- Hand lever of a 10 kV earthing switch, 120 a year. Datum: its pivot. Angles are from straight up, positive toward the operator, with the switch open.
- Pivot: a 16 mm shoulder with 10 mm for the lever, flat on a steel post.
- Travel: from -5° to -85°. Fixed 10 mm stop pin at radius 50 mm, 270°.
- Grip: bought handle with an M8 stud.
- Rod: M8 shoulder screw at radius 80 mm, 230°. Closing takes about 63 Nm, by estimate; the hand gives at most 250 N.
- Padlock: 10.2 mm hole in the post at radius 80 mm, 20°, for both end positions.
- Key lock: M16 x 1.5 barrel, whose plunger enters the post at radius 65 mm, 65°.
- Main switch's disc: radius 95 mm, same plane, hub 170 mm below. It may turn only while earthing is open. It has a 96 mm hollow of its own, which faces this disc and lets it turn only while the main switch is open.
- Screen rocker: pivot 85 mm up and 115 mm toward the operator. Its round finger end, 14 mm wide at radius 55 mm, may sink in only when earthing is closed. To sink, the finger turns 21° about the rocker's pivot, from -91° to -112°.

Four locks act on this lever, and all can be cut into one flat plate. It is laser-cut from 10 mm mild steel, drilled, tapped and painted red.

With the grip at 300 mm, 63 Nm asks for 210 N, inside the 250 N limit. At 250 N the 30 mm arm sees 250 x 206 / (10 x 30² / 6) = 34 MPa where it leaves the disc.

The disc's radius is 95 mm, so it overlaps the main switch's disc by 20 mm. A hollow of 96 mm radius faces that disc only while earthing is open. Once this lever moves, its full rim holds the main switch.

A second notch, 15 mm wide, follows the arc of the rocker's finger. It comes round to the finger only after the full 80°. The finger then sinks about 11 mm into the disc and holds the lever closed.

The key lock screws into a threaded hole in the disc. A curved slot over the fixed pin ends the travel, and two padlock holes 80° apart serve both positions.

CAD program (FreeCAD, mm):

```python
"""Earthing lever. A second notch faces the rocker's finger only when the earthing switch is shut.

The part's origin is its pivot, with x straight up and y toward the operator.
EARTH_HUB, ROCKER and HANDLE_AT are heights over the ground and distances from the partition behind the switch.
"""

import math
import FreeCAD as App
import Part
from FreeCAD import Vector

PIN_HOLE = 10.2
CRANK_R = 80
ARM_T = 10
THROW = 80
EARTH_CRANK = 230
LEVER_Z, MAIN_LEVER_Y, EARTH_LEVER_Y, LEVER_L, DISC_R, STOP_R = 760, 1130, 1300, 300, 95, 50
EARTH_LEVER = -5
LEVER_BORE = 16.2
PLUNGER_R = 65
PLUNGER_AT = 65
PLUNGER_NECK = 16
PADLOCK_R = 80
EARTH_PADLOCK = 20
STAND_Z = 780
STAND_W = 240
STAND_FRONT = STAND_Z + STAND_W / 2
FRONT_RIM = 20
SCREEN_LIFT = 20
HANDLE_D = 14
ROCKER = (EARTH_LEVER_Y + 85, 875)
FINGER_L = 55
FINGER_W = 14


def polar(radius, angle, about=(0, 0)):
    return Vector(about[0] + radius * math.cos(math.radians(angle)), about[1] + radius * math.sin(math.radians(angle)), 0)


def heading(start, end):
    return math.degrees(math.atan2(end[1] - start[1], end[0] - start[0]))


def corner_angle(first, second, opposite):
    """Between two sides of a triangle."""
    return math.degrees(math.acos((first ** 2 + second ** 2 - opposite ** 2) / (2 * first * second)))


EARTH_HUB = (EARTH_LEVER_Y, LEVER_Z)
HANDLE_AT = (ROCKER[0] - SCREEN_LIFT, STAND_FRONT + FRONT_RIM + HANDLE_D / 2)
ROCKER_SWING = heading(ROCKER, HANDLE_AT) - 90  # the rocker's turn, from finger clear of the disc to finger sunk; its other end holds the front screen by the handle
FINGER_AT = heading(ROCKER, EARTH_HUB) + corner_angle(math.dist(ROCKER, EARTH_HUB), FINGER_L, DISC_R + FINGER_W / 2 + 1)


def arc(radius, start, end, about=(0, 0)):
    return Part.Arc(polar(radius, start, about), polar(radius, (start + end) / 2, about), polar(radius, end, about))


def plate(outline, thickness):
    """A closed outline, thickened evenly about z = 0."""
    face = Part.Face(Part.Wire([curve.toShape() for curve in outline]))
    face.translate(Vector(0, 0, -thickness / 2))
    return face.extrude(Vector(0, 0, thickness))


def disc(radius, spot, thickness):
    return Part.makeCylinder(radius, thickness, Vector(spot.x, spot.y, -thickness / 2))


def drill(shape, diameter, spots):
    for spot in spots:
        shape = shape.cut(disc(diameter / 2, spot, 2 * ARM_T))
    return shape


def hand_lever(arm, pin, notch, throw, padlock):
    """Either lever's disc turns only while the other's notch faces it."""
    tip = polar(LEVER_L, arm)
    handle = plate([
        Part.LineSegment(polar(15, arm - 90), polar(15, arm - 90, tip)),
        arc(15, arm - 90, arm + 90, tip),
        Part.LineSegment(polar(15, arm + 90, tip), polar(15, arm + 90)),
        Part.LineSegment(polar(15, arm + 90), polar(15, arm - 90)),
    ], ARM_T)
    lever = disc(DISC_R, Vector(0, 0, 0), ARM_T).fuse(handle).removeSplitter()
    lever = lever.cut(disc(DISC_R + 1, polar(EARTH_LEVER_Y - MAIN_LEVER_Y, notch), 2 * ARM_T))

    start = 270 - max(throw, 0)
    end = start + abs(throw)
    travel = plate([
        arc(STOP_R + PIN_HOLE / 2, start, end),
        arc(PIN_HOLE / 2, end, end + 180, polar(STOP_R, end)),
        arc(STOP_R - PIN_HOLE / 2, end, start),
        arc(PIN_HOLE / 2, start + 180, start + 360, polar(STOP_R, start)),
    ], 2 * ARM_T)
    lever = lever.cut(travel)

    lever = drill(lever, LEVER_BORE, [Vector(0, 0, 0)])
    lever = drill(lever, 8, [polar(CRANK_R, pin), tip])
    return drill(lever, PIN_HOLE, [polar(PADLOCK_R, padlock), polar(PADLOCK_R, padlock - throw)])  # padlock, in either position


part = hand_lever(EARTH_LEVER, EARTH_CRANK, 180, -THROW, EARTH_PADLOCK)
part = drill(part, PLUNGER_NECK, [polar(PLUNGER_R, PLUNGER_AT)])

# the room that the finger sweeps, from sunk to well past its raised place, outside the disc
pivot, sunk = polar(math.dist(EARTH_HUB, ROCKER), heading(EARTH_HUB, ROCKER) + THROW), FINGER_AT + THROW - ROCKER_SWING
raised = sunk + 2 * ROCKER_SWING
sunk_tip, raised_tip = polar(FINGER_L, sunk, pivot), polar(FINGER_L, raised, pivot)
room = (FINGER_W + 1) / 2
swing = plate([
    Part.LineSegment(polar(room, sunk - 90, pivot), polar(room, sunk - 90, sunk_tip)),
    arc(room, sunk - 90, sunk, sunk_tip),
    arc(FINGER_L + room, sunk, raised, pivot),
    arc(room, raised, raised + 90, raised_tip),
    Part.LineSegment(polar(room, raised + 90, raised_tip), polar(room, raised + 90, pivot)),
    arc(room, raised + 90, sunk + 270, pivot),
], 2 * ARM_T)

result = part.cut(swing).removeSplitter()
Part.show(result)
```
